We need the plate that closes a gripper's air cylinder and seats it on a robot adapter. Heights are from the adapter's face, angles about the axis.

- Adapter: 60 mm spigot, 2.5 high; 6 mm pins at 0° and 180°, 80 apart, 7 proud; M6 screws pass through on a 115 circle at 90°, 210°, 330°.
- Cylinder body: 127 across, seated at 10, with a mouth 102 wide and 5 deep. M5 threads on a 114 circle, 20° either side of 30°, 150°, 270°. A 4 mm dowel at 270° on that circle projects 5.
- Piston: lower stop at 15. Its bolt head, 16 across, hangs 7 below that.
- Air at 0.7 MPa arrives at x −15, y 54 and must get under the piston.
- Two 2.5 mm sensor leads come down 59 from the axis at 190° and 350° and leave toward 90°, each under an M3 clamp.

600 a year, wet with coolant.

Pressure on the 102 mm mouth pushes the plate off with 0.7 × 8,170 = 5.7 kN, or about 950 N on each of six M5 screws. 6061-T6 is enough for that. The plate is round with a spigot, so it is turned; holes and lead ways follow on the mill.

The spigot is 101.9 across and carries a 98 × 2 O-ring. A well 20 wide and 8 deep clears the bolt head by 1 mm.

Air can't go straight up, as the body's wall stands there. A duct goes down from an O-ring seat, across at height 5 and up through the spigot 45 mm from the axis. The cross drilling starts at the rim, where an M4 set screw shuts it.

Each lead way is cut through the full thickness from 56.5 mm outward and shifted 7 mm toward the side where the lead leaves. Its flat back wall carries the clamp's thread.

The part in FreeCAD (millimetres):

```python
"""Base plate. Closes the cylinder; z = 0 is the mounting face."""

import math
import FreeCAD as App
import Part
from FreeCAD import Vector

JAW_ANGLES = (270, 30, 150)
FLAT_ANGLES = (90, 210, 330)
CHANNEL_TURN = 15  # from a side flat to its switch channel
CHANNEL_ANGLES = (FLAT_ANGLES[2] + CHANNEL_TURN, FLAT_ANGLES[1] - CHANNEL_TURN)
PIN_ANGLE = JAW_ANGLES[0]  # the body's dowel
REARWARD = (1, -1)  # the side of each channel that lies to the rear
SPIGOT_PLAY = 0.1  # base plate in the cylinder's mouth
EDGE = 0.5  # chamfers and lead-ins
BREAK = 0.3  # small chamfers, mouths of holes
M3 = (3, 0.5, 2.5)
M4 = (4, 0.7, 3.3)
DRILL_POINT, JIG_POINT = 140, 118  # on lathe and mill, and in a jig
REAM_STOCK, REAM_ROOM = 0.2, 1  # a reamed hole is drilled this much smaller and deeper
BARREL_D = 127
MOUTH_D = 102  # takes the spigot; the piston's seal passes it freely, and is led into the bore by a cone
MOUNT_PCD, MOUNT_D = 115, 6.6
PORT_X = 15
RISER_Y = 54
RISER_R, RISER_ANGLE = math.hypot(PORT_X, RISER_Y), math.degrees(math.atan2(RISER_Y, -PORT_X))
DUCT_D, DUCT_Z, INLET_R = 3, 5, 45  # on through the base plate and up under the piston, so that no hole breaks the bore
PORT_RING, PORT_SEAT_DEPTH = (4, 1.5), 1.1  # O-ring round the duct, between body and base plate
PORT_SEAT_D = PORT_RING[0] + 2 * PORT_RING[1]
PASSAGE_TAPPED = 5.7
BASE_T = 10
SPIGOT_H = 5
BASE_GROOVE_D, BASE_GROOVE_W, BASE_GROOVE_Z = 98.8, 2.6, 1.4
WELL_D, WELL_DEPTH = 20, 8  # room for the piston bolt's head
PILOT_D, PILOT_DEPTH = 60, 3  # H7, centres the gripper on its adapter
LOCATOR_D, LOCATOR_PITCH, LOCATOR_DEPTH = 6, 80, 8  # H7, for ISO 2338 pins of the adapter
SCREW_PCD, SCREW_SPREAD = 114, 20
SCREW_ANGLES = [a + side * SCREW_SPREAD for a in JAW_ANGLES for side in (-1, 1)]
SCREW_HOLE_D, SCREW_SEAT_D, SCREW_SEAT_DEPTH = 5.5, 9.5, 5.5  # for ISO 4762 M5
BASE_PIN_D = 4
BASE_PIN_OUT = 5.5
LEADWAY_W, LEADWAY_R, LEADWAY_SHIFT, LEADWAY_CORNER = 36, 56.5, 7, 9  # for the switches' leads
CLAMP_SHIFT, CLAMP_Z = 13.5, BASE_T / 2
CLAMP_TAPPED = 5.5
CLAMP_DRILLED = 7
UP, DOWN = Vector(0, 0, 1), Vector(0, 0, -1)


def polar(r, angle, across=0, z=0):
    """The point r out along a direction, and across to its left, at height z."""
    a = math.radians(angle)
    return Vector(r * math.cos(a) - across * math.sin(a), r * math.sin(a) + across * math.cos(a), z)


def facing(origin, z_dir=UP):
    """The place of a hole whose mouth faces z_dir."""
    return App.Placement(origin, App.Rotation(UP, z_dir))


def revolved(points):
    """The solid of a profile of (radius, height) points about the z axis."""
    outline = Part.makePolygon([Vector(r, 0, z) for r, z in points + points[:1]])
    return Part.Face(outline).revolve(Vector(0, 0, 0), UP, 360)


def point_length(d, point=DRILL_POINT):
    return d / 2 / math.tan(math.radians(point / 2))


def drilled(place, d, depth, point=DRILL_POINT):
    """A blind hole with its drill point."""
    hole = revolved([(0, 0), (d / 2, 0), (d / 2, -depth), (0, -depth - point_length(d, point))])
    return hole.transformed(place.toMatrix())


def stepped(place, d, depth, core, drill_depth, point=DRILL_POINT):
    """A blind hole with a chamfered mouth, opened out from a deeper drilled one."""
    hole = revolved([(0, 0), (d / 2 + BREAK, 0), (d / 2, -BREAK), (d / 2, -depth),
                     (core / 2, -depth), (core / 2, -drill_depth),
                     (0, -drill_depth - point_length(core, point))])
    return hole.transformed(place.toMatrix())


def tapped(place, thread, depth, drill_depth, point=DRILL_POINT):
    """A blind tapped hole."""
    major, _, core = thread
    return stepped(place, major, depth, core, drill_depth, point)


def dowel_hole(place, d, depth):
    """A blind reamed hole."""
    return stepped(place, d, depth, d - REAM_STOCK, depth + REAM_ROOM)


def clamp_plane(angle, rear):
    """The seat of a lead clamp"""
    return facing(polar(LEADWAY_R, angle, rear * CLAMP_SHIFT, CLAMP_Z), polar(1, angle))


def duct_plane():
    """The mouth of the cross drilling in the base plate's rim"""
    return facing(polar(BARREL_D / 2, RISER_ANGLE, z=DUCT_Z), polar(1, RISER_ANGLE))


rim, spigot, groove = BARREL_D / 2, (MOUTH_D - SPIGOT_PLAY) / 2, BASE_T + BASE_GROOVE_Z
top = BASE_T + SPIGOT_H
plate = revolved([
    (0, PILOT_DEPTH), (PILOT_D / 2, PILOT_DEPTH), (PILOT_D / 2, EDGE), (PILOT_D / 2 + EDGE, 0),
    (rim - EDGE, 0), (rim, EDGE), (rim, BASE_T), (spigot, BASE_T),
    (spigot, groove), (BASE_GROOVE_D / 2, groove), (BASE_GROOVE_D / 2, groove + BASE_GROOVE_W), (spigot, groove + BASE_GROOVE_W),
    (spigot, top - BREAK), (spigot - BREAK, top), (WELL_D / 2, top), (WELL_D / 2, top - WELL_DEPTH), (0, top - WELL_DEPTH)])
cuts = []

# Holes from the mounting face
for angle in FLAT_ANGLES:
    cuts.append(Part.makeCylinder(MOUNT_D / 2, top, polar(MOUNT_PCD / 2, angle)))
for angle in SCREW_ANGLES:
    centre = polar(SCREW_PCD / 2, angle)
    cuts.append(Part.makeCylinder(SCREW_HOLE_D / 2, top, centre))
    cuts.append(Part.makeCylinder(SCREW_SEAT_D / 2, SCREW_SEAT_DEPTH, centre))
for side in (-1, 1):
    cuts.append(dowel_hole(facing(Vector(side * LOCATOR_PITCH / 2, 0, 0), DOWN), LOCATOR_D, LOCATOR_DEPTH))

# Blind hole for the dowel that clocks the plate
cuts.append(dowel_hole(facing(polar(SCREW_PCD / 2, PIN_ANGLE, z=BASE_T)), BASE_PIN_D, BASE_PIN_OUT))

# Opening passage: down from its seal, across from the plugged rim, and up through the spigot
riser = polar(RISER_R, RISER_ANGLE, z=BASE_T)
cuts.append(Part.makeCylinder(PORT_SEAT_D / 2, PORT_SEAT_DEPTH, riser, DOWN))
cuts.append(drilled(facing(riser), DUCT_D, BASE_T - DUCT_Z))
cuts.append(drilled(facing(polar(INLET_R, RISER_ANGLE, z=top)), DUCT_D, top - DUCT_Z))
cuts.append(tapped(duct_plane(), M4, PASSAGE_TAPPED, rim - INLET_R + DUCT_D, JIG_POINT))

# Ways out for the switches' leads, with a thread for each clamp
for angle, rear in zip(CHANNEL_ANGLES, REARWARD):
    leadway = Part.makeBox(LEADWAY_W, LEADWAY_W, BASE_T,
                           Vector(LEADWAY_R, rear * LEADWAY_SHIFT - LEADWAY_W / 2, 0))
    corners = [e for e in leadway.Edges if e.BoundBox.ZLength > BASE_T / 2]
    leadway = leadway.makeFillet(LEADWAY_CORNER, corners)
    cuts.append(leadway.rotated(Vector(0, 0, 0), UP, angle))
    cuts.append(tapped(clamp_plane(angle, rear), M3, CLAMP_TAPPED, CLAMP_DRILLED, JIG_POINT))

for tool in cuts:
    plate = plate.cut(tool)

result = plate.removeSplitter()
Part.show(result)
```
